Design one half of the lid for a 600 x 405 mm insulated food box. It hangs open on two hinge links and shuts on the walls' flat top edges, where it meets its twin 202.5 mm from its own hinge edge. Measured from that edge and from mid-length, the links are at ±157; they are 157 mm long and 25 mm thick, with 14.5 mm snap sockets, 10 deep, in their end faces, on an axis 12.5 mm in. The end walls have tongues 104 x 11 mm, 10 high, centred at ±283 and 116.5 in, and these must hold the lid shut. Other boxes stack on it with feet 470 x 36 mm, 3 high: 67.5 mm in on the outside when shut, 135 in on the inside when folded. Two full boxes above spread 400 N over the leaf. Heat loss calls for about 25 mm of foam. We need 100,000 a year.

Insulation sets the thickness at 25 mm, and the links' 25 mm then fit flush. The material is expanded polypropylene at 45 g/L, steam-moulded flat and parted at mid thickness.

The hinge edge is half-round, 12.5 mm in radius about the links' axis, so it can turn close to the wall. Two 158 mm cut-outs hold the links, with 14 mm pins moulded at their ends.

The slots are 102 mm long for 104 mm tongues, so they grip by 1 mm at each end. At 14 mm wide they leave the tongues' sides free. They sit 116 mm in, 0.5 mm short of the tongues, which pulls the leaf toward its twin. They are 12 mm deep, so the 10 mm tongues don't bottom and the wall edges carry the load.

Recesses of 474 x 40 mm, 5 deep, take the feet on both faces. They don't lie behind each other, so 20 mm of foam remains. The feet are 3 mm high, so the flat face carries the box; its sag is to be tested.

CAD program (CadQuery, mm):

```python
"""Lid leaf. Origin at the middle of the hinge edge, free edge toward +y, underside up."""

import cadquery as cq
import math

LENGTH, WIDTH = 600, 405
THICK = 25  # long walls, leaves and hinge blocks
END_THICK = 22.5
CORNER = 28
EDGE = 2
TIP = 1.5
DRAFT = 1
SLOPE = 20  # flanks of the recesses
PLAY = 0.5
GAP = 1.5
HALF = THICK / 2
END_X = LENGTH / 2 - END_THICK
BLOCK_X, BLOCK_L = 157, 157
PIN_D = 14
PIN_L = 10
LEAF_W, LEAF_CORNER = WIDTH / 2, 12  # shut, the free edges touch
SLOT_W, SLOT_L, SLOT_Y = 14, 102, 116
SLOT_DEPTH, SLOT_DRAFT = 12, 3
TONGUE_T = SLOT_W - 2 * GAP
RECESS_L, RECESS_W, RECESS_Y, RECESS_DEPTH = 474, 40, 135, 5
VENT_D, VENT_DEPTH, VENT_PITCH, VENT_COLUMNS = 8, 0.4, 22, 25
VENT_ROWS = range(20, 200, 21)
GUN_D, RING_W, RING_DEPTH, EJECTOR_D = 22, 3, 0.8, 28
GUNS = [(-258, 108), (-43, 100), (258, 108)]
EJECTORS = [(x, y) for x in (-280, 0, 280) for y in (34, 184)]
SIDES = (-1, 1)


def lean(height, angle=DRAFT):
    return height * math.tan(math.radians(angle))


def upside_down(part):
    return part.rotate((0, 0, 0), (1, 0, 0), 180)


def pad(width, depth, height, corner=0, draft=DRAFT):
    """A drafted block that stands on z = 0."""
    outline = cq.Sketch().rect(width, depth)
    if corner:
        outline = outline.vertices().fillet(corner)
    return cq.Workplane("XY").placeSketch(outline).extrude(height, taper=draft)


def well(width, depth, height):
    """A drafted pocket whose floor, of that width and depth, lies on z = 0."""
    grow = 2 * lean(height)
    return upside_down(pad(width + grow, depth + grow, height)).translate((0, 0, height))


def oval(length, width, height):
    """A long, low pad with round ends: a foot, or the recess that it stacks in."""
    return (
        cq.Workplane("XY")
        .slot2D(length, width)
        .extrude(height, taper=SLOPE)
        .faces(">Z")
        .edges()
        .fillet(EDGE)
    )


def rod(diameter, length, edge):
    """A pin along x, with rounded ends."""
    return cq.Workplane("YZ").cylinder(length, diameter / 2).edges("%CIRCLE").fillet(edge)


def hinge_bay():
    """The cut-out for a hinge block, about the block's axis, with two pins left standing in it."""
    width = BLOCK_L + 2 * PLAY
    bay = well(width, THICK + PLAY, THICK).mirror("XY", union=True)
    for s in SIDES:
        bay = bay.cut(rod(PIN_D, 2 * PIN_L, TIP).translate((s * width / 2, 0, 0)))
    return bay


plan = (
    cq.Sketch()
    .rect(LENGTH, LEAF_W + PLAY)
    .vertices(">Y")
    .fillet(LEAF_CORNER)
    .reset()
    .vertices("<Y")
    .fillet(CORNER)
    .reset()
)
leaf = (
    cq.Workplane("XY", origin=(0, (LEAF_W - PLAY) / 2, 0))
    .placeSketch(plan)
    .extrude(HALF, taper=DRAFT)
    .faces(">Z")
    .edges()
    .fillet(EDGE)
    .mirror("XY", union=True)
)

# Half-round hinge edge, with cut-outs and pins for the blocks
leaf = leaf.cut(
    cq.Workplane("YZ", origin=(-LENGTH, 0, 0))
    .moveTo(HALF, -THICK)
    .lineTo(HALF, -HALF)
    .threePointArc((0, 0), (HALF, HALF))
    .lineTo(HALF, THICK)
    .lineTo(-HALF, THICK)
    .lineTo(-HALF, -THICK)
    .close()
    .extrude(2 * LENGTH)
)
for s in SIDES:
    leaf = leaf.cut(hinge_bay().translate((s * BLOCK_X, HALF, 0)))

# Slots for the end walls' tongues
slot = upside_down(pad(SLOT_W, SLOT_L, SLOT_DEPTH, corner=TIP, draft=SLOT_DRAFT))
for s in SIDES:
    leaf = leaf.cut(slot.translate((s * (END_X + TONGUE_T / 2), SLOT_Y, HALF)))

# Stacking recess of the folded box
recess = oval(RECESS_L, RECESS_W, RECESS_DEPTH)
leaf = leaf.cut(upside_down(recess).translate((0, RECESS_Y, HALF)))
mouths = leaf.faces(">Z").val().innerWires()
leaf = leaf.newObject([e for mouth in mouths for e in mouth.Edges()]).fillet(TIP)

# Stacking recess of the shut box
leaf = leaf.cut(recess.translate((0, WIDTH / 2 - RECESS_Y, -HALF)))

# Fill gun rings, each with the print of its plunger, and ejector marks
underside = cq.Workplane("XY", origin=(0, 0, HALF))
rings = underside.pushPoints(GUNS).circle(GUN_D / 2).circle(GUN_D / 2 - RING_W).extrude(-RING_DEPTH)
plungers = underside.pushPoints(GUNS).circle(VENT_D / 2).extrude(-RING_DEPTH)
ejectors = underside.pushPoints(EJECTORS).cylinder(2 * VENT_DEPTH, EJECTOR_D / 2)
leaf = leaf.cut(rings).cut(plungers).cut(ejectors)

# Vent marks: along both ends, and wherever the underside or the floor of its recess is flat
for s in SIDES:
    leaf = leaf.cut(
        cq.Workplane("YZ", origin=(s * LENGTH / 2, 0, 0))
        .pushPoints([(y, 0) for y in VENT_ROWS[1:]])
        .cylinder(2 * VENT_DEPTH, VENT_D / 2)
    )
columns = [VENT_PITCH * (i - (VENT_COLUMNS - 1) / 2) for i in range(VENT_COLUMNS)]
for z in (HALF, HALF - RECESS_DEPTH):
    level = [f for f in leaf.faces().vals() if abs(f.Center().z - z) < PLAY]
    flat = max(level, key=lambda f: f.Area())
    border = cq.Compound.makeCompound(flat.Edges())
    vents = []
    for x in columns:
        for y in VENT_ROWS:
            p = cq.Vertex.makeVertex(x, y, z)
            if flat.distance(p) < 1e-6 and border.distance(p) > VENT_D / 2 + PLAY:
                vents.append((x, y))
    leaf = leaf.cut(
        cq.Workplane("XY", origin=(0, 0, z))
        .pushPoints(vents)
        .cylinder(2 * VENT_DEPTH, VENT_D / 2)
    )

result = leaf
```
